Task: join a wheel to a gearmotor shaft so that a pupil can fit it by hand.

Take the gearbox face as datum, outward positive. The shaft has a round 7 mm neck to 0.6 mm, then is 5.4 mm in diameter with flats 3.7 mm apart, and ends at 9 mm. The wheel hub's boss, 10.8 mm across, has its face at 7.2 mm. In it is a hexagonal socket, 7.12 mm across flats at the mouth, corners R1.1, 12.7 mm deep, narrowing by 0.6 degrees a side.

A 2 mm screw runs along the axis from the wheel into the shaft's end and pulls all three together. It must set the wheel's place without clamping anything against the gearbox.

The stalled motor gives 0.07 N m, in both directions. We use 20,000 a year.

Repeated reversals on small flats want a tough plastic, so this is PA6, injection moulded.

The hexagon is 7 mm across flats with the socket's taper and corner radius. It is 11 mm long, so it cannot bottom in the socket. Behind it a round head, 9.4 mm across, gives a shoulder for the hub's boss.

The shaft's bore is 0.1 mm over size and 8 mm deep, of which 6.2 mm is in the head. Its floor lands on the shaft's tip, and that sets the wheel's place. The head then ends 0.4 mm short of the neck. Only 1.8 mm of the bore reaches into the hexagon, where the wall is down to about 0.7 mm.

At stall each half flat takes about 70 / 2.6 = 27 N over 8 mm of length, under 2 MPa on average. The bore's mouth is chamfered 0.4 mm, and a 2.3 mm hole lets the screw through.

The part in FreeCAD (millimetres):

```python
"""Coupling. The shoulder is z = 0; the hexagon enters the hub."""

import math
import FreeCAD as App
import Part
from FreeCAD import Vector

DRAFT = 1
TRACK = 113
HUB_HALF = 14.5
TAPPER_CLEAR = 2.3
COUPLING_D = 9.4
COUPLING_HEAD = 6.2
COUPLING_HEX = 7
COUPLING_HEX_L = 11
HEX_CORNER_R = 1.1  # of the coupling's hexagon and of its socket
BOX_HALF = 9.4
SHAFT_D = 5.4
SHAFT_FLATS = 3.7
SHAFT_OUT = 9
RUN = 0.2
BLOCK_T = 5
BLOCK_X = 13.5
GEARBOX_X = BLOCK_X + BLOCK_T / 2 + BOX_HALF
SHAFT_IN_HEXAGON = GEARBOX_X + BOX_HALF + SHAFT_OUT - (TRACK / 2 - HUB_HALF)


def lean(height, angle=DRAFT):
    return height * math.tan(math.radians(angle))


def drive_hexagon(flats, corner_r, z):
    def polar(radius, angle):
        a = math.radians(angle)
        return Vector(radius * math.cos(a), radius * math.sin(a), 0)

    to_centre = (flats / 2 - corner_r) / math.cos(math.radians(30))
    corners = []
    for angle in range(0, 360, 60):
        centre = polar(to_centre, angle) + Vector(0, 0, z)
        corners.append([centre + polar(corner_r, angle + turn) for turn in (-30, 0, 30)])
    edges = []
    for i, points in enumerate(corners):
        edges.append(Part.Arc(*points).toShape())
        edges.append(Part.LineSegment(points[2], corners((i + 1) % 6)[0] if callable(corners) else corners[(i + 1) % 6][0]).toShape())
    return Part.Wire(edges)


def flatted(diameter, flats, z):
    r = diameter / 2
    y = flats / 2
    x = math.sqrt(r**2 - y**2)
    a, b, c, d = Vector(x, -y, z), Vector(x, y, z), Vector(-x, y, z), Vector(-x, -y, z)
    return Part.Face(Part.Wire([
        Part.Arc(a, Vector(r, 0, z), b).toShape(),
        Part.LineSegment(b, c).toShape(),
        Part.Arc(c, Vector(-r, 0, z), d).toShape(),
        Part.LineSegment(d, a).toShape(),
    ]))


coupling = Part.makeCone(COUPLING_D / 2 - lean(COUPLING_HEAD), COUPLING_D / 2, COUPLING_HEAD,
                         Vector(0, 0, -COUPLING_HEAD))
taper = lean(COUPLING_HEX_L, 0.6)
hexagon = Part.makeLoft([
    drive_hexagon(COUPLING_HEX, HEX_CORNER_R, 0),
    drive_hexagon(COUPLING_HEX - 2 * taper, HEX_CORNER_R - taper, COUPLING_HEX_L),
], True, True)
coupling = coupling.fuse(hexagon).removeSplitter()

# TT shaft, 5.4 with flats 3.7 apart
shaft = flatted(SHAFT_D + RUN / 2, SHAFT_FLATS + RUN / 2, -COUPLING_HEAD)
coupling = coupling.cut(shaft.extrude(Vector(0, 0, COUPLING_HEAD + SHAFT_IN_HEXAGON)))
mouth = [e for e in coupling.Edges
         if abs(e.CenterOfMass.z + COUPLING_HEAD) < 0.01 and e.Length < COUPLING_D]
coupling = coupling.makeChamfer(0.4, mouth)

coupling = coupling.cut(Part.makeCone(TAPPER_CLEAR / 2, TAPPER_CLEAR / 2 + lean(COUPLING_HEX_L),
                                      COUPLING_HEX_L, Vector(0, 0, SHAFT_IN_HEXAGON)))

result = coupling
Part.show(result)
```
